When a pool cleaner is lifted out, the water in its body must run off through slots in the floor. While it works, suction inside must not draw dirty water in through them. Design the valve.

It sits under the floor, 24 mm above the ground. Datum is the middle of a row of three pegs, 18 mm apart. The pegs are 3.6 mm thick over a neck of 1.6 mm, with heads of 4.0. Three slots of 16 × 14 mm, 19 mm apart, lie from 9 to 23 mm behind the row. Bolt heads with 9 mm washers stand 38.5 mm behind it. On the cleaner's left side, the wall of a water inlet hangs from the floor 5.8 mm ahead of it.

Suction reaches 5 kPa at most. A few centimetres of water must open it. Chlorinated water, sun on the poolside, 40,000 a year. It should go on without tools.

A leaf of rubber is hinge, seal and spring in one. EPDM stands chlorine and sun, and a flat leaf is simply cut from 1.5 mm sheet on a steel-rule die.

The leaf is 62 × 32 mm with rounded corners. It laps the slots by 4 mm at both sides and at the far edge. That edge lies 27 mm behind the pegs, clear of the washers. The near edge lies 5 mm ahead of them, 0.8 mm clear of the inlet's wall. Suction pulls it flat against the floor; at 5 kPa each slot of 216 mm² loads it with about 1.1 N, over a span of only 14 mm.

Three holes of 3.2 mm button over the 3.6 mm pegs. They stretch over the heads and then grip the necks, whose 1.6 mm suits the sheet's thickness. The 9 mm between pegs and slots is left free to bend, so the water's weight can push the leaf down when the cleaner comes out.

CAD program (FreeCAD, mm):

```python
"""Drain flap. The middle of the row of pegs lies at x = 0, y = 83, and +Y points behind it. The face at z = 1.5 lies against the floor."""

import FreeCAD as App
import Part
from FreeCAD import Vector

DRAIN_X = (-19, 0, 19)
DRAIN_W = 16
DRAIN_Y = (92, 106)
DRAIN_PEG_Y = 83
DRAIN_FLAP_T = 1.5
PEG_D = 3.6
PEGS = (-18, 0, 18)

half = DRAIN_X[-1] + DRAIN_W / 2 + 4
peg_y = DRAIN_PEG_Y
thick = DRAIN_FLAP_T

front = DRAIN_PEG_Y - 5
back = DRAIN_Y[1] + 4
flap = Part.makeBox(2 * half, back - front, thick, Vector(-half, front, 0))

# The four upright corner edges
corners = [e for e in flap.Edges if abs(e.CenterOfMass.z - thick / 2) < 1e-6]
flap = flap.makeFillet(4, corners)

pegs = [Part.makeCylinder(PEG_D / 2 - 0.2, thick, Vector(x, peg_y, 0)) for x in PEGS]
result = flap.cut(pegs)
Part.show(result)
```
